A target under the turntable of a bag-palletizing robot shows three proximity switches where the mast stands. It hangs from a 20 mm steel plate that has a 20.4 mm through hole 100 mm from the vertical slew axis; measured from the plate's underside, the upward faces of the switches lie 107 mm lower on the same radius, and they are flush M12 inductive types rated for 4 mm on steel. The target passes over them at up to 90 degrees a second in a dusty hall, carries nothing but itself, and is needed 60 times a year.

The switches need steel close above them, and nothing else loads the part. A plain length of bright-drawn 20 mm S235 round bar does this: it is wider than the 12 mm switch and fits the hole with 0.2 mm all round. Hot-rolled bar may be 0.5 mm oversize, and then would not go in.

The bar is 115 mm long. Ten millimetres stand in the plate, which leaves the upper half of the hole for the weld, and 105 mm hang below. That puts the end 2 mm over the switches, half their rated distance, so small errors of length and height neither touch a switch nor lose the signal. A saw cut is accurate enough, and the ends need no turning. The bar is painted together with the turntable.

CAD program (FreeCAD, mm):

```python
"""Slew flag. z runs up the bar's own axis from its lower end, which lies 105 mm below the plate's underside."""

import FreeCAD as App
import Part
from FreeCAD import Vector

FOOT_T = 20
LEG_H = 130
BASE_T = 25
BASE_Z = FOOT_T + LEG_H + BASE_T
RING_H = 65
SEAT_DEPTH = 1
TABLE_RECESS = 2
RING_Z = BASE_Z - SEAT_DEPTH
TABLE_T = 20
TABLE_Z = RING_Z + RING_H - TABLE_RECESS + TABLE_T
FLAG_D = 20
FLAG_GAP = 2
SLEW_SWITCH_Z = 130
FLAG_Z = SLEW_SWITCH_Z + FLAG_GAP

result = Part.makeCylinder(FLAG_D / 2, TABLE_Z - TABLE_T / 2 - FLAG_Z)
Part.show(result)
```
